Two of these carry a pool robot over tile, concrete and liner, and also take the drive from its front wheels to its rear ones or back. There is no tensioner.

The front wheel has 41 ribs and a radius of 59.6 mm; the rear has 25 ribs and 35.65 mm. Their axles are 317.8 mm apart lengthwise, the rear 23.9 mm lower. The ribs are 3 mm wide, 6 mm high and 26 mm long from the wheel's inner face; beyond them a full disc closes the gaps, out to 34 mm. A fixed panel lies 1.5 mm inside the wheel's inner face. Out of the water the robot slips at about 43 N of pull; a jam can bring 140 N. Sun and chlorine. 100,000 a year.

Grip, flexing and tooth drive in one piece point to an elastomer. TPU of about 90 Shore A can be injection moulded as an endless loop, so there is no joint to fail. It must be a UV-stabilised polyether grade, as polyester ones break down in water.

The back is 35.5 mm wide and 3.5 mm thick. At a pitch of 9.4 mm in its middle, 101 teeth fit the way round the wheels. The teeth are 5 mm high for the 6 mm gaps, and 25 mm long, so they clear the disc. Fifty tread bars add 3 mm outside.

With no tensioner, the loop is moulded 8 mm short. That stretch of 0.85% on 124 mm² gives about 20 N, at a stiffness of 20 MPa.

A pull of 43 N adds 0.35 MPa and under 2% of stretch. At 140 N the stretch passes 5%, and teeth may jump. That would spare the gears but needs a test.

The model, in CadQuery:

```python
"""Track.

x runs from the centre of the front bend to that of the rear one, so on the robot it slopes down rearward. z = 0 is the track's edge beside the robot, 0.5 mm outside the wheels' inner faces; z looks away from the robot.
"""

import cadquery as cq
from math import atan2, cos, degrees, hypot, pi, sin

TRACK_PITCH = 9.4  # as fitted, in the middle of the track's back, about which it bends
TRACK_TEETH, TRACK_BARS, FRONT_TEETH, REAR_TEETH = 101, 50, 41, 25
TRACK_WIDTH = 35.5
TRACK_BACK, TREAD_HEIGHT, TOOTH_HEIGHT, TOOTH_LENGTH = 3.5, 3, 5, 25
TRACK_STRETCH = 8  # the loop is moulded, and drawn, that much shorter than its way round the wheels: 20 N of tension in 90 Shore A
FRONT_PITCH_R, REAR_PITCH_R = (n * TRACK_PITCH / (2 * pi) for n in (FRONT_TEETH, REAR_TEETH))
FRONT_R, REAR_R = FRONT_PITCH_R - TRACK_BACK / 2, REAR_PITCH_R - TRACK_BACK / 2
TRACK_LEAN = 0
for _ in range(8):  # the lean of each run, and its length, follow from the tooth count
    TRACK_RUN = (TRACK_TEETH * TRACK_PITCH - FRONT_PITCH_R * (pi + 2 * TRACK_LEAN) - REAR_PITCH_R * (pi - 2 * TRACK_LEAN)) / 2
    TRACK_LEAN = atan2(FRONT_R - REAR_R, TRACK_RUN)
LOOP_RUN = TRACK_RUN - TRACK_STRETCH / 2
LOOP_LEAN, LOOP_CENTRES = atan2(FRONT_R - REAR_R, LOOP_RUN), hypot(LOOP_RUN, FRONT_R - REAR_R)


def on_track(share):
    """The place on the track's inner face at a share of the way round the middle of its back; local y looks outward."""
    arc = FRONT_PITCH_R * (pi / 2 + LOOP_LEAN)
    half = arc + LOOP_RUN + REAR_PITCH_R * (pi / 2 - LOOP_LEAN)
    side, s = (1, 2 * half * share) if share <= 0.5 else (-1, 2 * half * (1 - share))
    if s < arc:
        angle, x, r, run = pi - s / FRONT_PITCH_R, 0, FRONT_R, 0
    elif s < arc + LOOP_RUN:
        angle, x, r, run = pi / 2 - LOOP_LEAN, 0, FRONT_R, s - arc
    else:
        angle, x, r, run = (half - s) / REAR_PITCH_R, LOOP_CENTRES, REAR_R, 0
    place = cq.Vector(x + r * cos(angle) + run * sin(angle), side * (r * sin(angle) - run * cos(angle)), 0)
    return cq.Location(place, cq.Vector(0, 0, 1), side * degrees(angle) - 90)


def track_loop(out):
    """The outline that wraps both bends, that far outside the track's inner face."""
    ra, rb = FRONT_R + out, REAR_R + out
    u, v = sin(LOOP_LEAN), cos(LOOP_LEAN)
    return (
        cq.Workplane("XY")
        .moveTo(ra * u, -ra * v)
        .lineTo(LOOP_CENTRES + rb * u, -rb * v)
        .threePointArc((LOOP_CENTRES + rb, 0), (LOOP_CENTRES + rb * u, rb * v))
        .lineTo(ra * u, ra * v)
        .threePointArc((-ra, 0), (ra * u, -ra * v))
        .close()
    )


def around(body, count):
    """Copies of a body, evenly spaced round the track."""
    return cq.Workplane("XY").newObject([body.val().moved(on_track(k / count)) for k in range(count)])


top = TRACK_BACK + TREAD_HEIGHT
track = (
    track_loop(TRACK_BACK)
    .extrude(TRACK_WIDTH)
    .faces(">Z")
    .edges()
    .fillet(2.2)
    .cut(track_loop(0).extrude(TRACK_WIDTH))
)

bar_side = (
    cq.Workplane("YZ")
    .polyline([(0, -0.5), (top - 2.6, -0.5), (top + 0.1, 3), (top + 0.1, TRACK_WIDTH - 4), (TRACK_BACK - 1, TRACK_WIDTH - 0.4),
               (0, TRACK_WIDTH - 0.4)])
    .close()
    .extrude(5, both=True)
    .edges(cq.selectors.NearestToPointSelector((0, top + 0.1, 3)))
    .fillet(4)
    .edges(cq.selectors.NearestToPointSelector((0, top + 0.1, TRACK_WIDTH - 4)))
    .fillet(6)
)
bar = (
    cq.Workplane("XY")
    .polyline([(-3, TRACK_BACK - 0.6), (3, TRACK_BACK - 0.6), (1.4, top), (-1.4, top)])
    .close()
    .extrude(TRACK_WIDTH)
    .edges("|Z and >Y")
    .fillet(1.2)
    .intersect(bar_side)
)
tooth = (
    cq.Workplane("XY")
    .polyline([(-1.8, 0.5), (-1.2, -TOOTH_HEIGHT), (1.2, -TOOTH_HEIGHT), (1.8, 0.5)])
    .close()
    .extrude(TOOTH_LENGTH)
)

result = track.union(around(bar, TRACK_BARS)).union(around(tooth, TRACK_TEETH))
```
